- Joins the motor of an electric cylinder to its barrel, and lets the whole drive be drawn out backwards for repair.
- Datum: the barrel's end face, on the screw's axis.
- Barrel: M4 threads on a 34 mm square, and two 3 mm dowels standing out 6 mm at (23, −15.5) and (−23, 15.5).
- Motor: a pilot of 38.05 mm, 7.5 long, and four M4 × 12 screws on a 47.14 mm square, of which ears and washers use 5.9 mm. The screws are reached from the motor's side.
- Must pass through: a carriage 50.82 mm wide and 24.82 high, its four corners bevelled by 2 mm at 45°, with a round middle of 34.92 mm.
- The motor's face must lie flat on it, over the heads of the barrel screws.
- Load: 1,130 N along the axis, both ways, and 2.0 N m about it.
- Yearly need: 1,000.

The motor's axis must match the barrel's, so pilot bore and dowel holes belong in one set-up. I mill the plate from 6061-T6 with all of these cut from the motor side; the barrel side is only faced, chamfered and tapped.

It is 56 mm square and 8 thick, just enough to house the 7.5 mm pilot. The motor screws reach 6.1 mm into their threads, and each carries 1,130 / 4 = 283 N. The opening is the 38.1 mm bore crossed by a 51.3 × 25.3 mm passage. Arcs of the bore remain above and below and centre the motor.

The barrel screws sink 4.2 mm, so the motor covers them. Their 7.5 mm counterbores come within 0.6 mm of the passage, and 0.3 mm at its chamfered edge. That thin ridge is the price of the large opening; the heads bear on the 3.8 mm of plate below.

The part in FreeCAD (millimetres):

```python
"""Rear plate."""

import FreeCAD as App
import Part
from FreeCAD import Vector

EDGE = 0.3  # edge break and lead-in
M4 = 4
NEMA_SQUARE = 47.14
NEMA_PILOT = 38.1
FRAME = 56
CHANNEL_W = 51  # the barrel's side channels, in which the carriage slides
CHANNEL_H = 25
PORT_SQUARE = 34
DOWEL_D = 3  # two dowels set the rear plate on the bore's axis
DOWEL_AT = (23, -15.5)
PLATE_T = 8
PLATE_R = 2
SCREW_HOLE = 4.5
SINK_D = 7.5
SINK_DEPTH = 4.2
PASSAGE_PLAY = 0.3  # the carrier passes through the rear plate, so the drive goes in and comes out with the motor
PASSAGE_R = 3
DOWEL_HOLE = DOWEL_D + 0.02


def corners(square):
    return [(sx * square / 2, sy * square / 2) for sx, sy in ((1, 1), (-1, 1), (-1, -1), (1, -1))]


DOWELS = [(side * DOWEL_AT[0], side * DOWEL_AT[1]) for side in (-1, 1)]


def round_step(d, z0, z1, at=((0, 0),)):
    """A cylinder from z0 to z1 at each place."""
    return [Part.makeCylinder(d / 2, z1 - z0, Vector(x, y, z0)) for x, y in at]


def rims(part, *places):
    """The round edges at each (diameter, z)."""
    return [e for e in part.Edges if isinstance(e.Curve, Part.Circle)
            and any(abs(2 * e.Curve.Radius - d) < 1e-3 and abs(e.Curve.Center.z - z) < 1e-3
                    for d, z in places)]


def edges_at(part, z):
    """The edges that lie at that height."""
    return [e for e in part.Edges if abs(e.CenterOfMass.z - z) < 1e-3]


def rounded_block(width, height, radius):
    """A centred block of the plate's thickness with rounded upright edges."""
    block = Part.makeBox(width, height, PLATE_T, Vector(-width / 2, -height / 2, 0))
    return block.makeFillet(radius, edges_at(block, PLATE_T / 2))


plate = rounded_block(FRAME, FRAME, PLATE_R)
plate = plate.makeChamfer(EDGE, edges_at(plate, 0) + edges_at(plate, PLATE_T))

# pilot bore and passage, with a lead-in at the top
for tool in round_step(NEMA_PILOT, 0, PLATE_T):
    plate = plate.cut(tool)
plate = plate.cut(rounded_block(CHANNEL_W + PASSAGE_PLAY, CHANNEL_H + PASSAGE_PLAY, PASSAGE_R))
plate = plate.removeSplitter()
inside = FRAME / 2 - PLATE_R
lead_in = [e for e in edges_at(plate, PLATE_T)
           if abs(e.CenterOfMass.x) < inside and abs(e.CenterOfMass.y) < inside]
plate = plate.makeChamfer(EDGE, lead_in)

# dowel holes, motor threads and sunk screw holes
holes = round_step(DOWEL_HOLE, 0, PLATE_T, DOWELS)
holes += round_step(M4, 0, PLATE_T, corners(NEMA_SQUARE))
holes += round_step(SCREW_HOLE, 0, PLATE_T, corners(PORT_SQUARE))
holes += round_step(SINK_D, PLATE_T - SINK_DEPTH, PLATE_T, corners(PORT_SQUARE))
for hole in holes:
    plate = plate.cut(hole)
plate = plate.makeChamfer(EDGE, rims(plate, (DOWEL_HOLE, 0), (M4, 0), (M4, PLATE_T)))

result = plate
Part.show(result)
```
